A patrol robot's head nods between two uprights on its turning neck; this is the left one, which also carries the nod servo. It stands on a 56 mm flange with M4 threads on a 21 mm radius at 45°, and cables rise through the flange's 18 mm bore. From the flange's top centre, the nod axis is 35 mm ahead and 113 mm up. The upright's outer face lies 36 mm to the left and lets a 14 mm flanged bush through on that axis; inside, a 32 mm round tie to the other upright holds the bush and has M3 threads 13 mm below, behind and above the axis. The servo's output is 60.1 mm behind the nod axis, its 40.4 × 20 mm body upright and centred 10.1 mm lower, with 4.4 mm holes for M3 screws at 49.5 × 10 mm and a lead at one end. A 6 mm pin on the head, 30 mm ahead of the axis, must stop at 17° each way, under 87 N. The head weighs 16 N; 100 a year.

One laser-cut blank with one bend does the whole job: a foot on the flange and an upright of 2.66 mm 5052 aluminium, which bends at a 3 mm inside radius without cracking. All positions that matter to the gears lie in the flat upright and come from the same cut.

The foot is 44 mm wide, takes two of the flange's screws and is notched round the cable way. The upright widens to 115 mm, to reach from the stop to the servo. The servo's window is 40.9 × 20.2 mm, so its long sides locate the body within 0.1 mm each. A notch at each end lets the lead through, at whichever end it leaves the servo. The screws stand 11 mm apart instead of 10, to keep back from the notches; that shifts each by 0.5 mm, and the servo's 4.4 mm holes leave an M3 screw 0.7 mm.

Ahead of the axis, a wedge-shaped opening has flanks that lie 3 mm outside lines at 17°. The 6 mm pin therefore meets a flank squarely at 17°, up or down, with no separate stop. The 87 N acts in the sheet's own plane, where it is stiff.

The part in FreeCAD (millimetres):

```python
"""Servo cheek. x points to the robot's left, y to its rear and z up from the floor; the flange's top centre is at (0, 0, 1212)."""

import math
import FreeCAD as App
import Part
from FreeCAD import Vector

NECK_TOP = 1236
FRAME_T = 2.66
BEND_R = 3
CLEAR = {3: 3.4, 4: 4.5, 5: 5.5, 6: 6.6}
PIN_D = 6
NOD_RANGE = 15
NOD_Y, NOD_Z = -35, 1325  # under the head's centre of mass
YOKE_BOLT_R = 21
GEAR_MODULE = 1
NOD_TEETH = 80
PINION_TEETH = 40
NOD_CENTRES = GEAR_MODULE * (NOD_TEETH + PINION_TEETH) / 2 + 0.1  # 0.1 over, for the play of the pilots
SERVO_HOLES, SERVO_MIDDLE, SERVO_WINDOW = [(x, y) for x in (-34.85, 14.65) for y in (-5, 5)], -10.1, (40.9, 20.2)  # standard servo, located by the sides of its window
SERVO_NOTCH, SERVO_SCREWS = (7, 4.6), [(x, math.copysign(5.5, y)) for x, y in SERVO_HOLES]  # a notch at each end passes its lead; the screws stand back from it
YOKE_Z = 1212
YOKE_X = 36
NOD_BUSH = (12, 14, 12, 20)
NOD_HOUSING_BOLT_R = 13
NOD_PIN_R = 30
NOD_OVERRUN = 2
UP = Vector(0, 0, 1)
OUT = Vector(1, 0, 0)


def polar(radius, *degrees):
    return [(radius * math.cos(math.radians(a)), radius * math.sin(math.radians(a))) for a in degrees or (45, 135, 225, 315)]


def holes(d, depth, points, way):
    """Cutters that run from these points along way."""
    return [Part.makeCylinder(d / 2, depth, p, way) for p in points]


def prism(points, length):
    """A prism along x from x = 0; the points are (y, z)."""
    corners = [Vector(0, y, z) for y, z in points]
    return Part.Face(Part.makePolygon(corners + corners[:1])).extrude(OUT * length)


def bent(start, corner_x, bottom, top, thickness, width):
    """A bent sheet, centred on y = 0, with its outer faces at corner_x and bottom."""
    y = -width / 2
    outer_r = BEND_R + thickness
    cx, cz = corner_x - outer_r, bottom + outer_r
    c = math.sqrt(0.5)

    def at(x, z):
        return Vector(x, y, z)

    edges = [
        Part.LineSegment(at(start, bottom), at(cx, bottom)),
        Part.Arc(at(cx, bottom), at(cx + outer_r * c, cz - outer_r * c), at(corner_x, cz)),
        Part.LineSegment(at(corner_x, cz), at(corner_x, top)),
        Part.LineSegment(at(corner_x, top), at(corner_x - thickness, top)),
        Part.LineSegment(at(corner_x - thickness, top), at(corner_x - thickness, cz)),
        Part.Arc(at(corner_x - thickness, cz), at(cx + BEND_R * c, cz - BEND_R * c), at(cx, bottom + thickness)),
        Part.LineSegment(at(cx, bottom + thickness), at(start, bottom + thickness)),
        Part.LineSegment(at(start, bottom + thickness), at(start, bottom)),
    ]
    return Part.Face(Part.Wire([e.toShape() for e in edges])).extrude(Vector(0, width, 0))


def servo_seat(y, z):
    """Cutters for a servo with its shaft at y, z and its length upright."""
    x = YOKE_X - FRAME_T
    middle = z + SERVO_MIDDLE
    length, width = SERVO_WINDOW
    window = Part.makeBox(FRAME_T, width, length, Vector(x, y - width / 2, middle - length / 2))
    r = SERVO_NOTCH[1] / 2
    reach = length / 2 + SERVO_NOTCH[0]
    low, high = middle - reach + r, middle + reach - r
    slot = Part.Wire([e.toShape() for e in (
        Part.LineSegment(Vector(x, y + r, low), Vector(x, y + r, high)),
        Part.Arc(Vector(x, y + r, high), Vector(x, y, high + r), Vector(x, y - r, high)),
        Part.LineSegment(Vector(x, y - r, high), Vector(x, y - r, low)),
        Part.Arc(Vector(x, y - r, low), Vector(x, y, low - r), Vector(x, y + r, low)),
    )])
    notches = Part.Face(slot).extrude(OUT * FRAME_T)
    screws = [Vector(YOKE_X, y - across, z + along) for along, across in SERVO_SCREWS]
    return [window, notches] + holes(3.2, FRAME_T, screws, -OUT)


def on_nod(x, points=((0, 0),)):
    """Places across the nod axis; the points lie behind and above it."""
    return [Vector(x, NOD_Y + y, NOD_Z + z) for y, z in points]


NOD_HOUSING_BOLTS = polar(NOD_HOUSING_BOLT_R, -90, 0, 90)

waist, top = NECK_TOP + 9, NOD_Z + 24
front, back = NOD_Y - 37, NOD_Y + NOD_CENTRES + 18
swing = math.radians(NOD_RANGE + NOD_OVERRUN)
flank = [(NOD_Y - ahead, ahead * math.tan(swing) + PIN_D / 2 / math.cos(swing)) for ahead in (NOD_PIN_R - 7, NOD_PIN_R + 8)]

outline = prism([(-22, YOKE_Z), (22, YOKE_Z), (22, waist), (back, NOD_Z - 48), (back, top), (front, top), (front, NOD_Z - 24), (-22, waist)], 50)
# all corners but the two at the foot
corners = [e for e in outline.Edges if abs(e.CenterOfMass.x - 25) < 0.01 and e.CenterOfMass.z > YOKE_Z + 1]
outline = outline.makeFillet(6, corners)
outline = outline.cut(prism([(y, NOD_Z + z) for y, z in flank] + [(y, NOD_Z - z) for y, z in flank[::-1]], 50))

cheek = bent(5, YOKE_X, YOKE_Z, top, FRAME_T, 160).common(outline)
cutters = holes(20, 5, [Vector(0, 0, YOKE_Z)], UP)
cutters += holes(5, 5, [Vector(x, y, YOKE_Z) for x, y in polar(YOKE_BOLT_R)], UP)
cutters += holes(NOD_BUSH[1] + 0.1, 2 * YOKE_X, on_nod(YOKE_X), -OUT)
cutters += holes(CLEAR[3], 2 * YOKE_X, on_nod(YOKE_X, NOD_HOUSING_BOLTS), -OUT)
cutters += servo_seat(NOD_Y + NOD_CENTRES, NOD_Z)

result = cheek.cut(cutters).removeSplitter()
Part.show(result)
```
